An encoder lead, 6.5 mm across, leaves a motor through the top wall of its plastic rear cover. The cover has to slide on and off with the lead already clamped inside, so its opening is a slot. Close it to IP55, in oil mist at up to 100 °C.

Take the lead's axis as datum. The wall is 2 mm thick. The slot is 9 mm wide with a round end about the axis. It runs 17.35 mm forward to the cover's open rim, where it is 9.6 mm wide. There the rim presses on a flat rubber gasket. Behind the axis, the cover's end wall has its inner face at 5 mm and its outer face at 7 mm.

The lead also gets bent about outside.

The slot has to be filled over its whole length, so the grommet is a long plug with a groove for the slot's edge. The cover slides over it, and its front end finishes level with the rim and is pressed on the gasket.

FKM stands the oil and heat. It is moulded, in a mould that opens across the groove round a pin for the lead.

Each contact is a squeeze. The neck is 0.3 mm a side wider than the slot, the groove is 1.75 mm for the 2 mm wall, and the hole is 6.1 mm for the 6.5 mm lead. The outer lip is 0.9 mm thick and ends 6 mm behind the axis, on the flat of the wall. The inner lip stops at 4.8 mm, clear of the end wall. That is flush with the neck, so right behind the lead the groove has no inner side; there the outer lip and the neck seal, with 1.75 mm of rubber squeezed into the 1.25 mm between lead and slot. Outside, a collar 8.4 mm across and 5 mm high supports the lead where it bends.

The part in FreeCAD (millimetres):

```python
"""Encoder grommet. Z = 0 is the cover's outer face; the groove slides into the cover's slot.

The lead's axis is Z, and Y runs forward from it to the cover's rim. Sizes named Z_... are stations
along the motor's axis, which lies along Y here.
"""

import math
import FreeCAD as App
import Part
from FreeCAD import Vector

Z_GASKET = -107.5
Z_END = -133
LEAD_IN = 0.5
COVER_WALL = 2
GASKET_GAP = 1.15
Z_COVER = Z_GASKET - GASKET_GAP
Z_ENCODER_LEAD = -126
ENCODER_LEAD_D = 6.5
SLOT_W, GROMMET_LIP, GROMMET_LIP_T, COLLAR_OD, COLLAR_H, Z_GROMMET_END = 9, 1, 0.9, 8.4, 5, -132
SLOT_SQUEEZE = 0.3
LIP_SQUEEZE = 0.25
LEAD_SQUEEZE = 0.2


def cable_slot(grow=0):
    """The cover's slot for the encoder grommet, about the lead's axis; it opens along Y, with draft."""
    radius, length = SLOT_W / 2 + grow, Z_COVER - Z_ENCODER_LEAD
    mouth = radius + length * math.tan(math.radians(1))
    left, right = Vector(-radius, 0, 0), Vector(radius, 0, 0)
    mouth_right, mouth_left = Vector(mouth, length, 0), Vector(-mouth, length, 0)
    return Part.Face(Part.Wire([
        Part.Arc(left, Vector(0, -radius, 0), right).toShape(),
        Part.LineSegment(right, mouth_right).toShape(),
        Part.LineSegment(mouth_right, mouth_left).toShape(),
        Part.LineSegment(mouth_left, left).toShape(),
    ]))


inner_end = Z_END + COVER_WALL - Z_ENCODER_LEAD + 0.2

width = SLOT_W + 2 * (GROMMET_LIP + SLOT_SQUEEZE)
outer_lip = Part.makeBox(width, Z_COVER - Z_GROMMET_END, GROMMET_LIP_T,
                         Vector(-width / 2, Z_GROMMET_END - Z_ENCODER_LEAD, 0))
corners = [e for e in outer_lip.Edges if abs(e.CenterOfMass.z - GROMMET_LIP_T / 2) < 1e-6]
outer_lip = outer_lip.makeFillet(LEAD_IN, corners)

neck = cable_slot(SLOT_SQUEEZE).translated(Vector(0, 0, -COVER_WALL)).extrude(Vector(0, 0, COVER_WALL))

inner_lip_t = GROMMET_LIP_T + 2 * LIP_SQUEEZE
inner_lip_z = LIP_SQUEEZE - COVER_WALL - inner_lip_t
inner_lip = cable_slot(GROMMET_LIP).translated(Vector(0, 0, inner_lip_z)).extrude(Vector(0, 0, inner_lip_t))
inner_lip = inner_lip.cut(Part.makeBox(2 * SLOT_W, SLOT_W, inner_lip_t + 2,
                                       Vector(-SLOT_W, inner_end - SLOT_W, inner_lip_z - 1)))

collar = Part.makeCylinder(COLLAR_OD / 2, COLLAR_H)
hole = Part.makeCylinder(ENCODER_LEAD_D / 2 - LEAD_SQUEEZE, COLLAR_H - inner_lip_z + 2,
                         Vector(0, 0, inner_lip_z - 1))

grommet = outer_lip.fuse(neck).removeSplitter()
grommet = grommet.fuse(inner_lip).removeSplitter()
grommet = grommet.fuse(collar).removeSplitter()
grommet = grommet.cut(hole).removeSplitter()

result = grommet
Part.show(result)
```
